Floats on an underwater vehicle lie in open cradles, and a removable piece over the top keeps each pipe down. The pipe is 75 mm in diameter; the cradle is 22 mm wide, and its two flat tops lie 13 mm above the pipe's axis, with 2.8 mm pilot holes for 3.5 mm tapping screws 45 mm either side of it, while the neighbouring float's fittings begin 62 mm to one side. Someone may lift the whole 12.4 kg vehicle by one float, which two of these pieces hold, so each takes 61 N upward; it also sits in sun and salt water, and eight are needed a year.

Sun on deck picks the plastic: ASA stands up to it better than ABS and prints without tooling. The strap is printed lying on its side, so the layers follow the curve and the pull runs along them, not across them.

A 3 mm band with a 37.5 mm inner radius goes over the pipe, as wide as the cradle. It ends in flat ears 4 mm thick with 4 mm screw holes. The ears stop 50 mm from the axis, 12 mm short of the neighbour's fittings.

They are set 1 mm above the cradle's tops. The screws therefore pull the band onto the pipe before the ears can bottom, which takes up small differences in pipe size.

Each screw holds 30.5 N. Its lever to the band is 8.7 mm, and on the 22 x 4 mm ear that makes 265 N mm / 59 mm³ = 4.5 MPa. The bending runs on into the band, which is thinner and so decides: from the screw to the band's middle, where it leaves the ear, is 10.4 mm, and on 22 x 3 mm that makes 317 N mm / 33 mm³ = 9.6 MPa. Printed ASA bears about 30 MPa along its layers, three times as much.

The part in build123d (millimetres):

```python
"""Clip strap. y points up from the cradle's foot, 53 mm below the pipe's axis; z runs along the pipe."""

from build123d import *

ARCH_TOP = 272
FLOAT_D = 75
FLOAT_Z = 325
CLIP_W = 22
CLIP_EAR = 50
CLIP_H = 66
CLIP_SCREW_Y = 45
STRAP_T, STRAP_EAR_T, STRAP_GAP = 3, 4, 1
CLIP_AXIS = FLOAT_Z - ARCH_TOP

ear = CLIP_H + STRAP_GAP
with BuildPart() as strap:
    with BuildSketch():
        with Locations((0, CLIP_AXIS)):
            Circle(FLOAT_D / 2 + STRAP_T)
        with Locations((0, ear)):
            Rectangle(2 * CLIP_EAR, CLIP_H, align=(Align.CENTER, Align.MAX), mode=Mode.SUBTRACT)
            Rectangle(2 * CLIP_EAR, STRAP_EAR_T, align=(Align.CENTER, Align.MIN))
        with Locations((0, CLIP_AXIS)):
            Circle(FLOAT_D / 2, mode=Mode.SUBTRACT)
    extrude(amount=CLIP_W / 2, both=True)
    with Locations(Plane((0, ear, 0), (1, 0, 0), (0, 1, 0))), GridLocations(2 * CLIP_SCREW_Y, 0, 2, 1):
        Hole(4 / 2, 2 * STRAP_EAR_T)

result = strap.part
```
